The carrying handle of a bait boat is an open-bottomed plastic strap. Bare, its edges and inner ribs would cut the hand. This part closes it from below and is what the fingers hold.

Stations are mm forward of the stern bumper's aft face, heights mm above the keels.

- Handle's lower edge, 7 mm below its top: height 251 at station 150, 255 at 210, 251.5 at 270, 242 at 330, 227 at 390.
- Handle's half width at that edge: 14.65, 13.65, 12.65, 12.15 and 13.65 mm.
- Screw bosses on the centreline at 205, 280 and 355 end at heights 248.7, 243.9 and 229.8.
- Two ribs at ±6.6 mm reach down to height 240 at 205, 231 at 280 and 220 at 345, and run on past both ends of the part.
- A plate below has its top at height 183. Leave 25 mm for fingers between 205 and 300.
- Lift: 110 N by one hand, in sun and rain. 2,000 a year.

The hand pushes up, so the load should go straight into the handle. The grip's upper edge follows the handle's lower edge and bears on it all along; three screws only keep it from dropping.

It is injection moulded in ASA, which keeps its colour in the sun without paint. The shape is a trough with 2.3 mm walls, drafted 3 degrees at the sides, and its lower corners are rounded to 6.5 mm for the fingers. It stands about 0.35 mm inside the handle's sides, so its own edge never sticks out; the handle's edge overhangs it by that much.

The trough is deep enough to hide the ribs. At station 280 its underside is at height 219, so the hand closes round about 38 mm of depth and 25 mm of width, with 36 mm of finger room below. Notches with 0.3 mm of play let the ribs pass the ends. The screw heads sit up inside round wells, out of the hand's way.

Rain creeps in at the joint and the notches. Without a drain it would stand about 12 mm deep in the trough's fore end, up to the notches there, so the floor has a 6 mm hole on the centreline at station 390, where it is lowest. Surface tension in a 4 mm hole could hold back nearly 4 mm of water; in this one it holds back less than 1 mm.

CAD program (CadQuery, mm):

```python
"""Grip."""

import math
import cadquery as cq

SIDES = (-1, 1)  # port, starboard
DRAFT = 1
SCREW_HOLE = 3.3
RIDGE = [(0, 240.5), (425, 217), (485, 204), (545, 186), (660, 149)]  # y, z of the deck's ridge, on which the handle's feet stand
WELL_Y = 255
WELL_VEE = 9
MOUTH = (89, 160)
HANDLE = [(63, 239.5, 18), (76, 243, 18), (100, 249, 16), (150, 258, 14.5), (210, 262, 13.5), (270, 258.5, 12.5), (330, 249, 12), (390, 234, 13.5), (430, 223.5, 18), (455, 217.5, 19), (476, 210.5, 18)]  # y, top, half width
GRIP = [(146, 248), (170, 240), (200, 234), (250, 225), (300, 215), (350, 209), (390, 205), (412, 207)]  # y, bottom
HANDLE_SCREWS = (76, 460)
FOOT_SINK = 1.5
GRIP_SCREWS = (205, 280, 355)
DRAIN_Y, DRAIN_D = 390, 6  # where the trough's floor is lowest


def tan(degrees):
    return math.tan(math.radians(degrees))


def between(rows, at, column=1):
    """Straight-line value of a table's column."""
    a, b = next(((a, b) for a, b in zip(rows, rows[1:]) if at <= b[0]), rows[-2:])
    return a[column] + (b[column] - a[column]) * (at - a[0]) / (b[0] - a[0])


def block(x0, x1, y0, y1, z0, z1, draft=DRAFT, at=None):
    """A drafted block. Its sizes hold at z0 (or at), and it grows toward z1."""
    at = z0 if at is None else at
    low, high = ((z - at) * tan(1) * draft for z in (z0, z1))
    width, length = abs(x1 - x0), abs(y1 - y0)
    return (
        cq.Workplane("XY", origin=((x0 + x1) / 2, (y0 + y1) / 2, z0))
        .rect(width + 2 * low, length + 2 * low)
        .workplane(offset=z1 - z0)
        .rect(width + 2 * high, length + 2 * high)
        .loft(ruled=True)
    )


def post(x, y, z0, z1, d, draft=DRAFT):
    """A round boss or pocket, d across at z0 and growing toward z1."""
    length = abs(z1 - z0)
    return cq.Solid.makeCone(d / 2, d / 2 + length * tan(draft), length, cq.Vector(x, y, z0), cq.Vector(0, 0, z1 - z0))


def foot_z(y):
    return between(RIDGE[:2] if y < WELL_Y else RIDGE[1:3], y) - FOOT_SINK


def under_handle():
    """The space below the handle's lower edge: two feet and an arch."""
    aft, fore = WELL_Y - MOUTH[1] - 3, WELL_Y + MOUTH[1] + WELL_VEE + 2
    arch = [(aft, foot_z(aft)), *((y, top - 7) for y, top, _ in HANDLE[3:8]), (fore, foot_z(fore))]
    return (
        cq.Workplane("YZ")
        .moveTo(0, foot_z(0))
        .lineTo(*arch[0])
        .spline(arch[1:], includeCurrent=True)
        .lineTo(540, foot_z(540))
        .lineTo(540, 150)
        .lineTo(0, 150)
        .close()
        .extrude(80, both=True)
    )


def grip_joint_z(y):
    return between(HANDLE, y) - 13


HANDLE_RIB_X, HANDLE_RIB = 6.6, [(150, 250.5), (172, 245), (205, 240), (280, 231), (345, 220)]  # y, z of the ribs' lower edge


def handle_ribs(grow=0):
    """Two deep ribs that carry the boat's weight; the grip hides them."""
    aft, fore = [(y, foot_z(y) + 0.3) for y in (HANDLE_SCREWS[0] + 4, 93)], [(y, foot_z(y) + 0.3) for y in (406, HANDLE_SCREWS[1] - 4)]
    edge = [(y, z - grow) for y, z in aft + HANDLE_RIB + fore]
    side = cq.Workplane("YZ").polyline([*edge, (edge[-1][0], 270), (edge[0][0], 270)]).close().extrude(20, both=True)
    port, starboard = (block(s * (HANDLE_RIB_X - 0.55 - grow), s * (HANDLE_RIB_X + 0.55 + grow), 0, 500, 205, 270, 0.55) for s in SIDES)
    return side.intersect(port.union(starboard))


def grip_body(wall):
    def section(y, bottom):
        half, top = between(HANDLE, y, 2) - wall - 0.2, between(HANDLE, y)
        low = half - (top - 7 - bottom) * tan(3)
        outline = cq.Wire.makePolygon(
            [
                cq.Vector(-half - 7 * tan(3), y, top),
                cq.Vector(-low, y, bottom + wall),
                cq.Vector(low, y, bottom + wall),
                cq.Vector(half + 7 * tan(3), y, top),
            ],
            close=True,
        )
        return outline.fillet2D(6.5 - wall, [v for v in outline.Vertices() if v.Z < top - 1])

    ends = block(-30, 30, GRIP[0][0] + 6 + wall, GRIP[-1][0] - 6 - wall, 200, 265, 2, at=245)
    body = cq.Solid.makeLoft([section(y, min(bottom, between(HANDLE, y) - 12)) for y, bottom in GRIP])
    return cq.Workplane(obj=body).intersect(ends)


def rib_notches():
    """Where the handle's ribs pass the grip's ends"""
    ends = (
        cq.Workplane("XY", origin=(0, 0, 200))
        .pushPoints([(0, GRIP[0][0] + 6), (0, GRIP[-1][0] - 6)])
        .rect(40, 18)
        .extrude(70)
    )
    return handle_ribs(0.3).intersect(ends)


def make_grip():
    """The black underside of the handle."""
    room = grip_body(2.3)
    for y in GRIP_SCREWS:
        room = room.cut(post(0, y, grip_joint_z(y), 200, 10.4))

    grip = grip_body(0).intersect(under_handle()).cut(room).cut(rib_notches())
    for y in GRIP_SCREWS:
        grip = grip.cut(post(0, y, grip_joint_z(y) - 2, 200, 6.2))

    base = cq.Workplane("XY", origin=(0, 0, 200))
    screws = base.pushPoints([(0, y) for y in GRIP_SCREWS]).circle(SCREW_HOLE / 2).extrude(65)
    drain = base.center(0, DRAIN_Y).circle(DRAIN_D / 2).extrude(15)  # lets rain out
    return grip.cut(screws).cut(drain)


result = make_grip()
```
